An outer-rotor drone motor needs an end piece that joins its shaft to the steel ring and magnets turning round the stator. With zero at the piece's lower end, the shaft has a 1.55 mm straight knurl from 0 to 1.5 mm and a 2.3 mm collar above it; the ring is 11 mm outside, has a 9.7 mm bore and starts at 1.0 mm, and inside it twelve magnets, 2 mm wide and 0.53 mm thick, must stand evenly spaced from 1.5 mm up. The still windings begin at 1.9 mm, the propeller's hub surrounds everything with an 11.1 mm bore, the rotor passes 3.0 mN m and can reach 65,000 rpm unloaded, and the windings need cooling air. Yearly need: 200,000.

At 65,000 rpm the rotor must run true, so the shaft bore and the ring's seat are cut on one axis by turning. Aluminium 7075-T6 is light and strong enough for two press fits, and it carries no flux between the magnets.

The 0.8 mm plate ends 0.4 mm below the windings. A 3.2 mm hub lengthens the shaft's grip to 1.5 mm, and its reamed 1.5 mm bore is 0.05 mm tight on the knurl. The collar stops the press.

The ring goes over a 9.72 mm spigot, 0.02 mm tight, down to an 11 mm lip that sets its height. Above the plate the spigot continues as a rim 0.6 mm high, milled into twelve slots 2.04 mm wide. The teeth left between them space the magnets, so no assembly jig is needed for that.

Six 2 mm holes on a 6.2 mm circle let air through to the windings and leave 1.1 mm of metal between neighbours.

CAD program (OpenSCAD, mm):

```openscad
// Bell cap. Its lower end, the brief's zero, lies at z = 8.7.

$fn = 96;
eps = 0.01;

LEAD_IN = 0.3;  // the spigot starts with a chamfer this long and this deep
LEAD_TAPER = 0.07;
STATOR_D = 8.3;
BELL_D = 11;
BELL_BORE = 9.7;
MAGNETS = 12;
MAGNET_W = 2;
GLUE = 0.02;
CAP_Z = 9.4;
CAP_LIP = 0.3;
CAP_T = 0.8;
CAP_BORE = 1.5;
RING_GRIP = 0.02;  // the flux ring is pressed on the cap
CAP_TOP = CAP_Z + CAP_T;
CAP_HUB_D = 3.2;
CAP_HUB_Z = 8.7;
COMB_BORE = 8.9;  // twelve teeth on the cap's rim space the magnets
COMB_H = 0.6;
VENTS = 6;
VENT_D = 2;
VENT_PCD = 6.2;
SHAFT_CHAMFER = 0.1;

// A cylinder on the z axis.
module rod(d, z0, z1) {
    translate([0, 0, z0])
        cylinder(d = d, h = z1 - z0);
}

module bell_cap() {
    spigot = (BELL_BORE + RING_GRIP) / 2;
    comb = CAP_TOP + COMB_H;
    bore = CAP_BORE / 2;

    difference() {
        rotate_extrude()
            polygon([
                [bore, CAP_HUB_Z],
                [CAP_HUB_D / 2, CAP_HUB_Z],
                [CAP_HUB_D / 2, CAP_Z],
                [BELL_D / 2, CAP_Z],
                [BELL_D / 2, CAP_Z + CAP_LIP],
                [spigot, CAP_Z + CAP_LIP],
                [spigot, comb - LEAD_IN],
                [spigot - LEAD_TAPER, comb],
                [COMB_BORE / 2, comb],
                [COMB_BORE / 2, CAP_TOP],
                [bore + SHAFT_CHAMFER, CAP_TOP],
                [bore, CAP_TOP - SHAFT_CHAMFER]
            ]);

        // a slot through the rim for each magnet
        for (i = [0 : MAGNETS - 1])
            rotate([0, 0, i * 360 / MAGNETS])
                translate([BELL_BORE / 2, 0, CAP_TOP])
                    linear_extrude(COMB_H + eps)
                        square([BELL_BORE - STATOR_D, MAGNET_W + 2 * GLUE], center = true);

        for (i = [0 : VENTS - 1])
            rotate([0, 0, i * 360 / VENTS])
                translate([VENT_PCD / 2, 0, 0])
                    rod(VENT_D, CAP_Z - eps, CAP_TOP + eps);
    }
}

bell_cap();
```
